A 200 mm foam-filled tyre sits on a split wheel, and this part closes the open side and clamps the tyre's bead. The hub offers a bead seat of 100 mm diameter, a pilot of 71.7 mm that stands 2.5 mm proud of its end face, and six M5 threads on an 86 mm circle. The fixed flange on the far side is 118 mm across, and the beads are 1 mm wider than the seat, so they have to be squeezed. In a skid the floor pushes the tyre sideways with 290 N, 100 mm below the axle. Floors may be wet with disinfectant. Yearly need: 100.

The job is a flat clamp ring, so I laser-cut it from 3.04 mm S355 and need no machining. The outside is 118 mm, like the fixed flange, which gives both beads the same 9 mm of cover. The 72 mm bore centres on the pilot with 0.3 mm of play. The sheet is thicker than the pilot is high, so the pilot stays inside the bore.

In a skid the bead pushes with the side force and with its tilting moment, together about 570 N. If 60 mm of the rim takes that right at its edge, the 9 mm overhang bends at 570 × 9 / 92 = 56 MPa, far below the steel's yield.

Six 5.5 mm holes match the threads. Tumbling takes the burrs off the edge that touches rubber, and zinc plating copes with the wet floor.

CAD program (CadQuery, mm):

```python
"""Rim ring."""

import cadquery as cq

CHASSIS_T = 3.04
CLEAR = {3: 3.4, 4: 4.5, 5: 5.5, 6: 6.6, 8: 9, 10: 10.5}
RIM_FLANGE = 118
RIM_PILOT = 72
RIM_PCD = 86

result = (
    cq.Workplane("XY")
    .circle(RIM_FLANGE / 2)
    .circle(RIM_PILOT / 2)
    .extrude(CHASSIS_T)
    .cut(
        cq.Workplane("XY")
        .polarArray(RIM_PCD / 2, 30, 360, 6)
        .circle(CLEAR[5] / 2)
        .extrude(CHASSIS_T)
    )
)
```
